- Joins a spray nozzle to the end of a boom's tube, pointing straight down.
- Datum: the tube's lower end, on its axis.
- Tube: stainless, 8 mm outside, 6 mm inside. It runs straight for the last 8 mm, then bends.
- Nozzle body: R1/8 male taper thread, 5.5 mm long, tightened with a spanner and sealant. It may be replaced in service.
- The nozzle hangs low over the grass, so every millimetre of length below the tube costs spray width.
- Pressure: up to 6 bar, with lawn chemicals in water.
- The boom tip may knock against posts.
- The joint to the tube is permanent and must not leak.
- Make 20 a year.

The tube's 1 mm wall is too thin for a pipe thread, so the thread needs a body of its own. Brass C360 turns and taps cleanly and takes solder.

The piece is 14 mm in diameter and 17 mm long. Its upper end has an 8.1 mm seat, 6 mm deep, which stays on the straight part of the tube. The solder ring there has an area of π x 8 x 6 = 150 mm². At 6 bar the end force is about 30 N, only 0.2 MPa.

The lower end is tapped Rp1/8, 7 mm deep, so the 5.5 mm stud can tighten before it bottoms. Beside the thread 2.1 mm of wall remains. Between seat and thread a 2 mm land with a 6 mm bore stops the tube and matches its inside. Nothing else adds length: the thread's mouth is only 11 mm below the tube's end.

If the piece were round all the way up, no spanner could hold it while the nozzle body is tightened or replaced. The torque would then go through the solder and the tube: each N m would shear the solder with 1000 / (150 x 4) = 1.7 MPa, eight times the load from the pressure. So its upper 8 mm, above the thread, has two flats 12 mm across, and a second spanner there takes the torque. They leave 1.95 mm of wall beside the seat and add no length.

Nickel plating protects the brass from the chemicals.

The model, in CadQuery:

```python
"""Nozzle socket. Z is up, from the thread's mouth; the tube's lower end, the brief's datum, is at z = 11."""

import cadquery as cq

TUBE_D = 8
TUBE_WALL = 1
PIPE_D = 9.728
PIPE_DRILL = 8.8
PIPE_DEPTH = 7
SOCKET_D = 14
SOCKET_L = 17
SOCKET_SEAT = 6
SOLDER_BORE = 8.1
FLATS = 12  # across, for the spanner that holds the socket
FLATS_L = 8  # from the upper end, clear of the thread's drill

flats = (
    cq.Workplane("XY", origin=(0, 0, SOCKET_L - FLATS_L))
    .pushPoints([(0, s * (FLATS + SOCKET_D) / 2) for s in (-1, 1)])
    .box(SOCKET_D, SOCKET_D, FLATS_L, centered=(True, True, False))
)

socket = (
    cq.Workplane("XY")
    .circle(SOCKET_D / 2)
    .extrude(SOCKET_L)
    .edges("%CIRCLE")
    .chamfer(0.5)
    .cut(flats)
    .faces(">Z")
    .workplane()
    .hole(SOLDER_BORE, SOCKET_SEAT)
    .faces("<Z")
    .workplane()
    .hole(TUBE_D - 2 * TUBE_WALL)
    .faces("<Z")
    .workplane()
    .hole(PIPE_DRILL, PIPE_DEPTH + 2)
    .faces("<Z")
    .workplane()
    .hole(PIPE_D, PIPE_DEPTH)
)

result = socket
```
